A robot's cable conduit, 54 mm thick, crosses the elbow in a split plastic clamp. The clamp block is 108 mm long and 30 mm wide, and the conduit runs through it across its length. Design the plate that lies on top of the block, spreads the pull of its screws and shields block and conduit from knocks. Take the middle of the block's top face as datum: two M8 screws pass through at 46 mm to either side, along the block's length. Seen from above, the block is turned 12 degrees anticlockwise from the mounting pad below it, and the plate's edges should line up with the pad. The conduit's top lies 9 mm under the plate. It works among weld spatter and dust; 400 are needed yearly.

A flat plate does both jobs, so I laser-cut it from 4 mm S235, tumble it and powder coat it black. There is no bend.

The body is 126 x 84 mm. Turned 12 degrees, the block takes up about 112 x 52 mm, so the plate covers all of it, with 2 mm to spare at the nearest corner. Across the block it reaches well past the 30 mm width and roofs the conduit on both sides. One corner runs out 12 mm further as a short tab with a sloping flank.

The two 9 mm holes sit on the block's own line, 92 mm apart, and therefore lie skewed to the plate's edges. The nearer one keeps 8.5 mm of metal to the edge. Outer corners are rounded to 6 mm or 4 mm.

The part in OpenSCAD (millimetres):

```openscad
// Clamp plate.

$fn = 96;

CLEARANCE = 9;  // M8
CLAMP_SCREWS = 92;

CLAMP_HOLES = [[-CLAMP_SCREWS / 2, 0], [CLAMP_SCREWS / 2, 0]];  // a clamp's conduit runs along its y
CLAMP_SET = [-12, 0];  // the conduit rises over the arm
CLAMP_ANGLE = 12;

CLAMP_PLATE_T = 4;
eps = 0.01;

function unit(v) = v / norm(v);

// The arc that rounds corner b between its neighbours a and c.
function corner_arc(a, b, c, radius) =
    let (
        u = unit(a - b),
        v = unit(c - b),
        half = acos(u * v) / 2,
        centre = b + unit(u + v) * radius / sin(half),
        start = b + u * radius / tan(half) - centre,
        from = atan2(start[1], start[0]),
        turn = sign(cross(v, u)) * (180 - 2 * half),
        steps = ceil($fn * abs(turn) / 360)
    )
    [for (i = [0 : steps]) centre + radius * [cos(from + turn * i / steps), sin(from + turn * i / steps)]];

// A flat face through corners [x, y, radius].
module outline(points) {
    n = len(points);
    xy = [for (p = points) [p[0], p[1]]];
    polygon([
        for (i = [0 : n - 1])
            each corner_arc(xy[(i + n - 1) % n], xy[i], xy[(i + 1) % n], points[i][2])
    ]);
}

module screw_holes(d, points) {
    for (p = points)
        translate([p[0], p[1], -eps])
            cylinder(d = d, h = CLAMP_PLATE_T + 2 * eps);
}

difference() {
    linear_extrude(height = CLAMP_PLATE_T)
        rotate(-CLAMP_ANGLE)
            translate(-CLAMP_SET)
                outline([
                    [-70, -56, 6], [-38, -56, 4], [-26, -44, 4],
                    [56, -44, 6], [56, 40, 6], [-70, 40, 6]
                ]);
    screw_holes(CLEARANCE, CLAMP_HOLES);
}
```
